- Carries the outer end of a driven wheel's axle on a small robot. One shape should serve left and right.
- Datum: wheel centre; "out" along the axle, "up" from it.
- Bush to hold: 5.5 across, 4 long including a 0.75 flange, bore 4. The flange faces the wheel, with its back at 6.0 out. The axle ends at 10.1 out.
- Support: two posts 5.5 across, 6 ahead of and 6 behind the axle, 22.5 up. They end at 6.8 out and take 2.6 tapping screws from outside.
- Table 17.5 below the axle; keep 6 clear of it.
- From 4 to 1 below the axle it passes a floor opening that reaches 9 ahead, 44 behind and 11.5 out; turned round on the other side, 9 and 44 swap.
- Load: 120 N upward at the bush in a hard set-down.
- 40,000 a year.

The load runs up the plate from bush to posts. Screws alone would have to carry it in shear, so the post ends sit in recesses 0.8 mm deep. Past a 0.3 mm lead-in, each takes 60 N on 5.5 × 0.5 mm, about 22 MPa, which ABS bears for a knock. The screws then only clamp.

The plate is a shallow tray: a web of 2.4 mm with a 1.6 mm rim, 4.5 mm deep in all. That is stiffer than a flat plate of the same weight and leaves no thick spot to sink. A boss round the bush keeps the full depth there. The bore is 0.08 mm under the bush, for a press fit, and 120 N bears on it with 120 / (5.5 × 3.25) = 7 MPa.

The outline narrows from 23 mm at the top to 14 mm at the foot, so it passes the floor opening. It is symmetrical fore and aft, and one mould therefore serves both sides.

CAD program (build123d, mm):

```python
"""Axle cheek. From the axle, x runs fore and aft and y up; z runs out along it from the robot's middle, with the wheel centre at z = 49.5."""

import math
from build123d import *

DRAFT = 0.6
BOSS = 5.5
CLEAR = 2.9
LEAD_IN = 0.3
CHEEK_IN, CHEEK_OUT = 55.5, 60
CHEEK = [(-7, -10, 3), (7, -10, 3), (11.5, 27.5, 4), (-11.5, 27.5, 4)]
CHEEK_SCREWS = [(-6, 22.5), (6, 22.5)]
AXLE_BUSH = (4, 5.5, 4, 9.5, 0.75)  # bore, outside, length, flange, flange thickness
SPIGOT = 0.8
CUT = Mode.SUBTRACT
MIDDLE = [(0, 0)]
SLOPE = math.tan(math.radians(DRAFT))


def turned(profile, spots=MIDDLE, mode=Mode.ADD, on=Plane.XY):
    """Revolves a profile of (radius, z) at each spot."""
    with BuildPart(mode=Mode.PRIVATE) as one:
        with BuildSketch(Plane.XZ):
            with BuildLine():
                Polyline(*profile, close=True)
            make_face()
        revolve(axis=Axis.Z)
    add([one.part.moved(on.location * Pos(x, y)) for x, y in spots], mode=mode)


def bosses(spots, d, tip, root, slope=SLOPE, mode=Mode.ADD, on=Plane.XY):
    """Round bosses, d across at the tip, that widen toward the root."""
    turned([(0, tip), (d / 2, tip), (d / 2 + abs(root - tip) * slope, root), (0, root)], spots, mode, on)


def holes(spots, d, mouth, floor, lead_in=LEAD_IN, slope=SLOPE, on=Plane.XY):
    """Cored holes, chamfered at the mouth and drafted; without a lead-in, plain clearance holes."""
    way = math.copysign(1, floor - mouth)
    wall = [(d / 2 + lead_in, mouth), (d / 2, mouth + way * lead_in), (d / 2 - abs(floor - mouth) * slope, floor)] if lead_in else [(d / 2, mouth), (d / 2, floor)]
    turned([(0, mouth), *wall, (0, floor)], spots, CUT, on)


def raised(sketch, root, tip, draft=DRAFT, mode=Mode.ADD, on=Plane.XY):
    """Extrudes a flat sketch from root to tip, narrowing by the draft."""
    for face in sketch.faces():
        face = face if face.normal_at().Z * (tip - root) > 0 else -face
        extrude(face.moved(on.offset(root).location), abs(tip - root), taper=draft, mode=mode)


def outline(corners, inset=0):
    """A polygon of (x, y, corner radius)."""
    with BuildSketch() as shape:
        Polygon(*[c[:2] for c in corners], align=None)
        for x, y, radius in corners:
            if radius:
                fillet(shape.vertices().sort_by_distance((x, y, 0))[0], radius)
        if inset:
            offset(amount=-inset)
    return shape.sketch


web = CHEEK_IN + SPIGOT + 1.6
with BuildPart() as cheek:
    raised(outline(CHEEK), CHEEK_IN, CHEEK_OUT)
    raised(outline(CHEEK, 1.6), CHEEK_OUT, web, mode=CUT)
    bosses(MIDDLE, AXLE_BUSH[1] + 3.5, CHEEK_OUT, web)
    holes(MIDDLE, AXLE_BUSH[1] - 0.08, CHEEK_IN, CHEEK_OUT, slope=0)
    holes(CHEEK_SCREWS, BOSS + 0.15, CHEEK_IN, CHEEK_IN + SPIGOT)
    holes(CHEEK_SCREWS, CLEAR, CHEEK_IN, web, 0)

result = cheek.part
```
